Needed: 3,000 a year of the bearing in which a stainless sleeve of 19.98 mm slides 9 mm along its axis, to keep a capacitor's electrodes coaxial within hundredths. With the outer face of the end plate as zero, its housing is a 23 mm bore down to a ledge at 38 mm, widening to 26.2 mm above a seat at 7.5 mm; a screwed cap with a foot of 24.4 mm bore clamps down at 5 mm. At the end of travel a nut flange, 23.5 mm across, must be stopped at zero and may press with 950 N when the motor stalls. The moving parts drive about 13 cm³ of air in and out of the closed space below at each stroke, the place reaches 125 °C, and fitting comes after all furnace work.

Tin bronze runs well against stainless steel with oil, and since the part is fitted cold it needn't survive brazing. It is turned from bar, then the groove is broached and the bore finished to 20 mm, for 0.02 mm play.

The body is 22.97 mm across and 37.7 mm long. It uses nearly the full housing for guidance and stops 0.3 mm above the ledge, so only the flange locates it. That flange, 26 mm by 2.5 mm, fills the space between seat and cap foot, and the bush can be renewed by unscrewing the cap and the nut.

The top end stands at zero and is the stop. Its ring from 20.6 to 22.97 mm has about 80 mm², so 950 N gives 12 N/mm².

One groove, 3 mm wide and 0.5 mm deep, runs the full length. It lets the air below breathe and spreads the oil. About 1 mm of wall remains behind it.

The model, in build123d:

```python
"""Guide bush. The top, on z = 0, is the nut's stop at full overlap."""

from build123d import *

EDGE = 0.3
CENTRING_PLAY = 0.03
PLATE_T = 4
GUIDE_BORE = 23
GUIDE_L = 36
LEDGE_T = 2
SEAT_DEPTH = 7.5
BUSH_BORE, BUSH_FLANGE_D, BUSH_FLANGE_T = 20, 26, 2.5
BUSH_D, BUSH_L = GUIDE_BORE - CENTRING_PLAY, PLATE_T + GUIDE_L - LEDGE_T - EDGE
OIL_GROOVE_W, OIL_GROOVE_R = 3, 10.5
CAP_FOOT_H = SEAT_DEPTH - BUSH_FLANGE_T


def disc(d, z0, z1, mode=Mode.ADD):
    """Adds a round boss to the part that is being built, or cuts a bore in it."""
    with Locations((0, 0, (z0 + z1) / 2)):
        Cylinder(d / 2, abs(z1 - z0), mode=mode)


def rims(part, z, *diameters):
    """The round edges of these diameters at height z."""
    circles = part.edges().filter_by(GeomType.CIRCLE).filter_by_position(Axis.Z, z - 0.01, z + 0.01)
    return [e for e in circles if any(abs(2 * e.radius - d) < 0.01 for d in diameters)]


with BuildPart() as bush:
    disc(BUSH_D, -BUSH_L, 0)
    disc(BUSH_FLANGE_D, -SEAT_DEPTH, -CAP_FOOT_H)
    Hole(BUSH_BORE / 2)
    chamfer(rims(bush, -BUSH_L, BUSH_D, BUSH_BORE) + rims(bush, -SEAT_DEPTH, BUSH_FLANGE_D) + rims(bush, 0, BUSH_BORE), EDGE)
    with BuildSketch():  # spreads the oil, and lets the air in the closed space below breathe
        Rectangle(OIL_GROOVE_R, OIL_GROOVE_W, align=(Align.MIN, Align.CENTER))
    extrude(amount=-BUSH_L, mode=Mode.SUBTRACT)

result = bush.part
```
